- Works in pairs at a robot's shoulder joint, one on each side of an air cylinder's rod, and passes the cylinder's force to the part on the joint's other side.
- Both ends turn on greased 5 mm steel pins, 60 mm apart.
- On its pin at the cylinder's end it lies against a second link. The links are stacked at a pitch of 4 mm, and both must turn freely.
- Load: the pair carries up to 670 N, pushing or pulling, so 335 N each.
- The joint swings slowly, about two hours a day, in a dry room.
- The links move with the arm, so mass counts.
- Eight a year.

The 4 mm pitch sets the thickness: 3.8 mm leaves 0.2 mm between neighbours. The lead-in of the 5.03 mm reamed holes takes 0.3 mm of the thickness, so the pin presses on the link with 335 N / (5 × 3.5 mm) = 19 MPa, low enough for greased aluminium on steel without a bush.

The outline is a straight bar 13 mm wide with round ends, which leaves 4 mm of metal round each hole. Three windows 6.4 mm wide take weight out of the middle. Beside them two strips of 3.3 mm remain, and 335 N / (6.6 × 3.8 mm) is 13 MPa. The bridges between the windows tie the strips together, but aren't needed against bowing: along a single window 43 mm long, each strip would buckle only at about 4 kN, and it carries 168 N.

It is milled from 7075 plate from both faces, then reamed and tumbled, which breaks the edges that a hand may meet.

CAD program (FreeCAD, mm):

```python
"""Push link."""

import FreeCAD as App
import Part
from FreeCAD import Vector

LINK_THICK = 3.8
LINK_PIN = 5
LINK_HOLE = 5.03
PUSH_LINK = 60
LINK_END = 6.5


def lobe(start, end, radius, bottom, top):
    """What a taut band encloses round two equal circles on the x axis, from one level to another."""
    a = Vector(start, -radius, bottom)
    b = Vector(end, -radius, bottom)
    c = Vector(end, radius, bottom)
    d = Vector(start, radius, bottom)
    outline = Part.Wire([
        Part.LineSegment(a, b).toShape(),
        Part.Arc(b, Vector(end + radius, 0, bottom), c).toShape(),
        Part.LineSegment(c, d).toShape(),
        Part.Arc(d, Vector(start - radius, 0, bottom), a).toShape(),
    ])
    return Part.Face(outline).extrude(Vector(0, 0, top - bottom))


def hole(x, diameter, mouth, floor, sink):
    """A hole from a mouth down to a floor; sink is the diameter of a 90 degree lead-in."""
    profile = Part.makePolygon([
        Vector(0, 0, mouth),
        Vector(sink / 2, 0, mouth),
        Vector(diameter / 2, 0, mouth - (sink - diameter) / 2),
        Vector(diameter / 2, 0, floor),
        Vector(0, 0, floor),
        Vector(0, 0, mouth),
    ])
    tool = Part.Face(profile).revolve(Vector(0, 0, 0), Vector(0, 0, 1), 360)
    return tool.translated(Vector(x, 0, 0))


def link_holes(length):
    return [hole(x, LINK_HOLE, LINK_THICK / 2, -LINK_THICK / 2, LINK_PIN + 0.6) for x in (0, length)]


link = lobe(0, PUSH_LINK, LINK_END, -LINK_THICK / 2, LINK_THICK / 2)
pockets = [
    lobe(11, 17, 3.2, -LINK_THICK, LINK_THICK),
    Part.makeCylinder(6.4 / 2, 2 * LINK_THICK, Vector(26.5, 0, -LINK_THICK)),
    lobe(36, PUSH_LINK - 12, 3.2, -LINK_THICK, LINK_THICK),
]

for tool in link_holes(PUSH_LINK) + pockets:
    link = link.cut(tool)

result = link
Part.show(result)
```
